A robot's wrist fork holds a tilting head between two cheeks and bolts to the forearm, 532 mm behind the tilt axis, by four M16 screws and two 12 mm dowels on a 152 mm circle. From its mid-plane, a gear unit (168 mm body, 202 mm flange, twelve M8 on 186 mm) seats at 122 mm on the right and a 100 x 125 x 13 mm support bearing at 100 to 113 mm on the left; a motor 110 mm square and 235 mm long lies across the fork 316 mm behind the axis, its flange 126 mm to the right, and two 20 mm gear pins stand at 124 and 228 mm behind the axis. The head is 160 mm wide within 133 mm of the axis and 200 mm wide at its tool flange, and sweeps a 224 mm radius; the neck takes 2.8 kN m of steady bending and 3 kN m of twist, weight costs payload, spares must interchange, and 20 are made a year.

Weight matters more than strength here, so the fork is a hollow A356 casting with walls of about 12 mm above and below. At 20 a year it is cast in a package of printed sand cores, which also form the room for the motor.

The cheeks stand 214 mm apart, 7 mm clear of the head's 200 mm flange on each side, and the crotch lies 232 mm behind the axis, outside the 224 mm sweep. Round the axis, bosses for the two seats reach further in, to 85 mm from the mid-plane on the right and 88 mm on the left. The head is 160 mm wide there, which leaves 5 and 8 mm.

Gear unit and support bearing must share one line. Both seats are bored from the right in one set-up, the tool passing through the 168 mm hole to reach the smaller one. The bearing's seat is 0.04 mm oversize, so its ring floats and only the gear unit fixes the axis.

Both cheeks end in oval faces for covers, one over the gears and one over the cables. At the neck, M16 threads cut in aluminium would wear, so the holes are tapped M22x1.5, 33 mm deep, for steel inserts. One dowel hole is a slot, 12 x 14 mm, so that any fork fits any forearm.

The part in FreeCAD (millimetres):

```python
"""Wrist fork."""

import math

import FreeCAD as App
import Part
from FreeCAD import Vector

FOREARM_L = 1182
STOCK = 4  # on the machined faces of castings
LEAD_IN = 0.8  # at the mouth of each seat
PITCH = {3: 0.5, 4: 0.7, 5: 0.8, 6: 1, 8: 1.25, 10: 1.5, 12: 1.75, 16: 2, 20: 2.5, 24: 3}  # ISO 261
DOWEL_SLOT = 2  # by which a dowel's slot is longer than wide
DRILL_POINT = 0.3  # height of a 118 degree point, in diameters
CENTRE = [(0, 0)]

WRIST_MOTOR_PILOT = 90
WRIST_MOTOR_BOLT = 8
WRIST_MOTOR_BOLT_CIRCLE = 122
BEND_GEAR_BODY = 168
BEND_GEAR_FLANGE = 202
BEND_GEAR_FLANGE_AT = 42
BEND_GEAR_CASE_SCREWS = (8, 12, 186)  # size, count, circle
FOREARM_X = (255, 650)
CHEEK_IN = 107
GEAR_FACE = -150
CABLE_FACE = 140
CROTCH_X = -232
TILT_HALF = 80
WRIST_OVAL = [(0, 0, 125), (-330, 0, 98)]
BEND_MODULE = 2
BEND_TEETH = (72, 52, 52, 36)
SUPPORT_BEARING = (100, 125, 13)
SUPPORT_Y = 100
INSERT_D = 22
INSERT_L = 32


def way(side):
    """The unit vector of "+X" to "-Z"."""
    return Vector(*[(side[1] == a) * int(side[0] + "1") for a in "XYZ"])


def spot(side, level, u, v):
    """The point at this level along the side's axis; u and v are the other two coordinates, in their order."""
    return Vector(*{"X": (level, u, v), "Y": (u, level, v), "Z": (u, v, level)}[side[-1]])


def polar(r, angle, about=(0, 0)):
    return about[0] + r * math.cos(math.radians(angle)), about[1] + r * math.sin(math.radians(angle))


def ring(d, count, start=0, about=(0, 0)):
    return [polar(d / 2, start + 360 * k / count, about) for k in range(count)]


def oblong(u0, u1, v0, v1, r):
    return [(u0 + r, v0 + r, r), (u1 - r, v0 + r, r), (u1 - r, v1 - r, r), (u0 + r, v1 - r, r)]


def belt(axis, level, circles, inset=0):
    """A wire of arcs and tangents, anticlockwise round circles (u, v, r), at a level along an axis."""
    rounds = [(Vector(u, v, 0), r - inset) for u, v, r in circles]
    normals, edges = [], []
    for (a, ra), (b, rb) in zip(rounds, rounds[1:] + rounds[:1]):
        along_line, lean = (b - a).normalize(), (ra - rb) / (b - a).Length
        normals.append(along_line * lean + Vector(along_line.y, -along_line.x, 0) * math.sqrt(1 - lean * lean))
    for k, (a, r) in enumerate(rounds):
        (b, rb), before, after = rounds[(k + 1) % len(rounds)], normals[k - 1], normals[k]
        sweep = math.degrees(math.atan2(before.cross(after).z, before.dot(after))) % 360
        middle = App.Rotation(Vector(0, 0, 1), sweep / 2).multVec(before)
        start, mid, end, following = [spot(axis, level, p.x, p.y)
                                      for p in (a + before * r, a + middle * r, a + after * r, b + after * rb)]
        edges.append(Part.Arc(start, mid, end).toShape())
        edges.append(Part.LineSegment(end, following).toShape())
    return Part.Wire(edges)


def slab(axis, outline, low, high):
    """An outline extruded from low to high along an axis."""
    return Part.Face(belt(axis, low, outline)).extrude(way("+" + axis) * (high - low))


def lofted(axis, sections, smooth=False):
    """A body through sections (level, outline[, inset])."""
    return Part.makeLoft([belt(axis, *section) for section in sections], True, not smooth, False, 8)


def rounded(body, y, radius):
    """A body with its rim at this y rounded."""
    return body.makeFillet(radius, [e for e in body.Edges if abs(e.CenterOfMass.y - y) < 1e-3])


def drum(r, low, high, x=0):
    """A cylinder along Y."""
    return Part.makeCylinder(r, high - low, Vector(x, low, 0), Vector(0, 1, 0))


def turned(profile, side, level, centres):
    """A profile of (radius, height) revolved about each centre on a side of the piece, with the heights pointing out."""
    out, sideways = way(side), spot(side, 0, 1, 0)
    tools = []
    for centre in centres:
        at = spot(side, level, *centre)
        points = [at + sideways * r + out * h for r, h in profile]
        tools.append(Part.Face(Part.makePolygon(points + points[:1])).revolve(at, out, 360))
    return tools


def bore(side, level, centres, d, above):
    return turned([(0, above), (d / 2, above), (d / 2, 0), (0, 0)], side, level, centres)


def seat(side, level, centres, d, depth):
    return turned([(0, 0), (d / 2 + LEAD_IN, 0), (d / 2, -LEAD_IN), (d / 2, -depth), (0, -depth)], side, level, centres)


def ream(side, level, centres, d, depth):
    drill = d - (0.2 if d <= 13 else 0.5)
    return turned([(0, 0), (d / 2, 0), (d / 2, -depth), (drill / 2, -depth), (0, -depth - DRILL_POINT * drill)],
                  side, level, centres)


def tap(side, level, centres, d, depth, pitch=0):
    lead = pitch or PITCH[d]
    steps = 10 if d - lead <= 13 else 2
    drill = math.ceil((d - lead) * steps - 0.01) / steps
    drilled = depth + 3 * lead  # depth of the drill's full diameter
    return turned([(0, 0), (d / 2, 0), (d / 2, -depth), (drill / 2, -depth), (drill / 2, -drilled),
                   (0, -drilled - DRILL_POINT * drill)], side, level, centres)


def dowel_slot(level, pair, d, depth):
    """For the second of two dowels, on the -X side. It points at the first, so that their distance is free."""
    first, second = [Vector(u, v, 0) for u, v in pair]
    toward = (second - first).normalize()
    ends = [second + toward * (s * DOWEL_SLOT / 2) for s in (-1, 1)]
    return [slab("X", [(p.x, p.y, d / 2) for p in ends], level, level + depth)]


def zero_mark(side, level, at):
    """One of a pair of dimples, which stand in line at their axis' zero."""
    return turned([(0, 1), (2, 1), (2, -1), (0, -1 - DRILL_POINT * 4)], side, level, [at])


def reducer_seat(side, level, at, recess, depth):
    """The recess for a reducer's flange, the bore for its spigot, and its ring of threads."""
    size, count, circle = BEND_GEAR_CASE_SCREWS
    return [bore(side, level, [at], BEND_GEAR_FLANGE + 3, recess),
            seat(side, level, [at], BEND_GEAR_BODY, depth),
            tap(side, level, ring(circle, count, 180 / count, at), size, 2 * size + 4)]


def along(oval, inset, count):
    """Evenly spaced places just inside an oval, whose second circle lies toward -u of its first."""
    (u0, _, r0), (u1, _, r1) = oval
    r0, r1 = r0 - inset, r1 - inset
    turn = math.acos((r1 - r0) / (u0 - u1))
    arc, line = r0 * turn, math.sqrt((u0 - u1) ** 2 - (r0 - r1) ** 2)
    half = arc + line + r1 * (math.pi - turn)
    places = []
    for k in range(count):
        s = 2 * half * (k + 0.5) / count
        sign = 1 if s <= half else -1
        s = min(s, 2 * half - s)
        if s < arc:
            u, v = u0 + r0 * math.cos(s / r0), r0 * math.sin(s / r0)
        elif s < arc + line:
            u = u0 + r0 * math.cos(turn) - (s - arc) * math.sin(turn)
            v = r0 * math.sin(turn) + (s - arc) * math.cos(turn)
        else:
            angle = turn + (s - arc - line) / r1
            u, v = u1 + r1 * math.cos(angle), r1 * math.sin(angle)
        places.append((round(u, 1), round(sign * v, 1)))
    return places


WRIST_SCREWS = ring(152, 4, 45)
WRIST_DOWELS = ring(152, 2, 90)
NECK_X = FOREARM_X[1] - FOREARM_L
BEND_SHAFTS = [(-sum(BEND_MODULE * (a + b) / 2 for a, b in zip(BEND_TEETH[:k], BEND_TEETH[1:])), 0) for k in range(4)]
FORK_BODY = [(NECK_X - STOCK, oblong(-98, 98, -98, 98, 96)), (-508, oblong(-102, 102, -99, 99, 95)), (-474, oblong(-114, 112, -99, 99, 86)),
             (-434, oblong(-130, 124, -98, 98, 70)), (-390, oblong(-141, 132, -97, 97, 52)), (-335, oblong(-144, 135, -96, 96, 36)),
             (-280, oblong(-144, 135, -99, 99, 28)), (-220, oblong(-144, 135, -104, 104, 26)), (-165, oblong(-144, 135, -109, 109, 26))]
FORK_ROOM = [(-580, oblong(-54, 54, -54, 54, 52)), (-492, oblong(-57, 57, -57, 57, 55)), (-476, oblong(-98, 96, -85, 85, 75)),
             (-434, oblong(-116, 110, -86, 86, 60)), (-385, oblong(-122, 120, -85, 85, 38)), (CROTCH_X - 14, oblong(-122, 120, -86, 86, 20))]
GEAR_COVER_SCREWS, CABLE_COVER_SCREWS = along(WRIST_OVAL, 12, 24), [along(WRIST_OVAL, 12, 18)[k] for k in (1, 4, 5, 6, 7, 10, 11, 12, 13, 16)]
BEND_MOTOR_Y, BEND_SEAT = GEAR_FACE + 24, -TILT_HALF - BEND_GEAR_FLANGE_AT
FORK_CLIP = (-190, 45)
SUPPORT_BOSS_Y, SUPPORT_PLAY = TILT_HALF + 8, 0.04  # G7: the outer ring floats, and the reducer alone locates the axis
MOTOR_X = BEND_SHAFTS[3][0]
FACE_OVAL = [(u, v, r + 3) for u, v, r in WRIST_OVAL]
FORK_CUTS = [
    [slab("Y", FACE_OVAL, GEAR_FACE - STOCK, GEAR_FACE)],
    *reducer_seat("-Y", BEND_SEAT, (0, 0), BEND_SEAT - GEAR_FACE, 38),
    seat("-Y", SUPPORT_BOSS_Y, CENTRE, SUPPORT_BEARING[1] + SUPPORT_PLAY, SUPPORT_Y + SUPPORT_BEARING[2] - SUPPORT_BOSS_Y + 1),  # in line with the reducer's seat, in one set-up
    ream("-Y", GEAR_FACE, BEND_SHAFTS[1:3], 20, 26),
    tap("-Y", GEAR_FACE, GEAR_COVER_SCREWS, 8, 20),
    seat("-Y", GEAR_FACE, BEND_SHAFTS[3:], WRIST_MOTOR_PILOT, 29),
    [slab("Y", FACE_OVAL, CABLE_FACE, CABLE_FACE + STOCK)],
    [slab("Y", oblong(MOTOR_X - 57, MOTOR_X + 57, -57, 57, 18), BEND_MOTOR_Y, BEND_MOTOR_Y + STOCK + 1)],
    tap("+Y", BEND_MOTOR_Y, ring(WRIST_MOTOR_BOLT_CIRCLE, 4, 45, BEND_SHAFTS[3]), WRIST_MOTOR_BOLT, 15),
    bore("+Y", SUPPORT_Y + SUPPORT_BEARING[2], CENTRE, 150, 27),
    tap("+Y", CABLE_FACE, CABLE_COVER_SCREWS + [FORK_CLIP], 6, 16),
    bore("-X", NECK_X, CENTRE, 208, STOCK),
    tap("-X", NECK_X, WRIST_SCREWS, INSERT_D, INSERT_L + 1, pitch=1.5),
    zero_mark("+X", 124, (CHEEK_IN + 10, 0)), zero_mark("+Z", 98.5, (NECK_X + 8, 0)),
    ream("-X", NECK_X, WRIST_DOWELS[:1], 12, 16), dowel_slot(NECK_X, WRIST_DOWELS, 12, 16)]


def fork_skin():
    skin = lofted("X", FORK_BODY, smooth=True)
    skin = skin.cut(slab("Z", oblong(CROTCH_X, 0, -CHEEK_IN - 2, CHEEK_IN + 2, 34), -150, 150))
    gear_cheek = lofted("Y", [(GEAR_FACE - STOCK, WRIST_OVAL, 0), (-CHEEK_IN, WRIST_OVAL, 1)])
    cable_cheek = lofted("Y", [(CHEEK_IN, WRIST_OVAL, 1), (CABLE_FACE + STOCK, WRIST_OVAL, 0)])
    gear_boss = Part.makeCone(114, 106, 110 - TILT_HALF - 5, Vector(0, -110, 0), Vector(0, 1, 0))
    support_boss = Part.makeCone(80, 90, 110 - SUPPORT_BOSS_Y, Vector(0, SUPPORT_BOSS_Y, 0), Vector(0, 1, 0))
    for piece in (rounded(gear_cheek, -CHEEK_IN, 6), rounded(cable_cheek, CHEEK_IN, 6),
                  rounded(gear_boss, -TILT_HALF - 5, 4), rounded(support_boss, SUPPORT_BOSS_Y, 4)):
        skin = skin.fuse(piece).removeSplitter()
    return skin


def fork_cores():
    room = lofted("X", FORK_ROOM)
    for piece in (slab("Y", [(-345, -6, 62), (-268, -48, 20), (-268, 48, 20), (-345, 6, 62)], 60, 190),
                  slab("Y", oblong(-386, -250, -67, 67, 24), 62, 188),
                  drum(WRIST_MOTOR_PILOT / 2 - STOCK, -200, -100, MOTOR_X)):
        room = room.fuse(piece).removeSplitter()
    return room, drum(BEND_GEAR_BODY / 2 - STOCK, -200, 0), drum(58, 0, 190)


part = fork_skin()
for core in fork_cores():
    part = part.cut(core)
part = part.removeSplitter()
for tools in FORK_CUTS:
    part = part.cut(tools)

result = part.removeSplitter()
Part.show(result)
```
